- A rain hood over two fans on a cabinet roof. The fans draw 185 m³/h in from under it.
- Datum: the roof's top face, at the hood's middle.
- Two upright rails carry it, spot-welded under its top: outer faces at x ±140 mm, 560 long, 69 high.
- Air enters through slots in the rails, 37 to 58 mm above the roof.
- Two plates, welded to the rails' ends, close the room between the rails, so that all air comes through the slots.
- The fans and their guards reach 28 mm above the roof.
- Room on the roof: 600 mm across, 760 along, 90 high.
- Rain from all sides, at walking pace; the air should not lift drops into the slots.
- 30 a year.

Rain must not see the slots, and the rising air must be slow. Both depend on the skirt.

The hood is 350 × 660 mm with a 42 mm skirt folded down on all four sides. Its lower edge is 29 mm above the roof, 8 mm below the slots, so slanting rain meets sheet first. Between skirt and rails 33 mm stay open on each side. Over 560 mm of length that makes 370 cm², and 185 m³/h rise at 1.4 m/s, too slowly to carry raindrops up.

The top lies 41 mm over the fan guards, so the air can turn down into the fans.

It is 1.9 mm DC01 sheet, laser-cut and folded. The skirt's corners are left open by small reliefs, which lets the sheet fold without tearing and spares four welds. Powder coating follows once the rails are on.

CAD program (FreeCAD, mm):

```python
"""Vent cowl. Its origin is the middle of the top's underside, 69 mm above the roof; the skirt points to -z.
COWL_Z holds the heights of its lower edge and its top above the track, where the roof's top face lies at 1289.1."""

import FreeCAD as App
import Part
from FreeCAD import Vector

T2 = 1.9
FOLD_R = 2
COWL_W, COWL_L, COWL_Z = 350, 660, (1318, 1360)


def rounded(across, along, bottom, top, radius):
    """A block along y, centred on the z axis, with its two long top edges rounded."""
    block = Part.makeBox(across, along, top - bottom, Vector(-across / 2, -along / 2, bottom))
    edges = [e for e in block.Edges
             if abs(e.CenterOfMass.z - top) < 1e-4 and abs(abs(e.CenterOfMass.x) - across / 2) < 1e-4]
    return block.makeFillet(radius, edges)


def folded(across, along, lip, t, radius):
    """A sheet with a lip folded down on either side in x, with bends of that inner radius."""
    outside = rounded(across, along, t - lip, t, radius + t)
    inside = rounded(across - 2 * t, along, t - lip, 0, radius)
    return outside.cut(inside)


width = COWL_W
length = COWL_L
lip_x = COWL_Z[1] - COWL_Z[0]
lip_y = COWL_Z[1] - COWL_Z[0]

relief = FOLD_R + T2 + 1
sheet_x = folded(width, length - 2 * relief, lip_x, T2, FOLD_R)
sheet_y = folded(length, width - 2 * relief, lip_y, T2, FOLD_R)
sheet_y.rotate(Vector(0, 0, 0), Vector(0, 0, 1), 90)

result = sheet_x.fuse(sheet_y).removeSplitter()
Part.show(result)
```
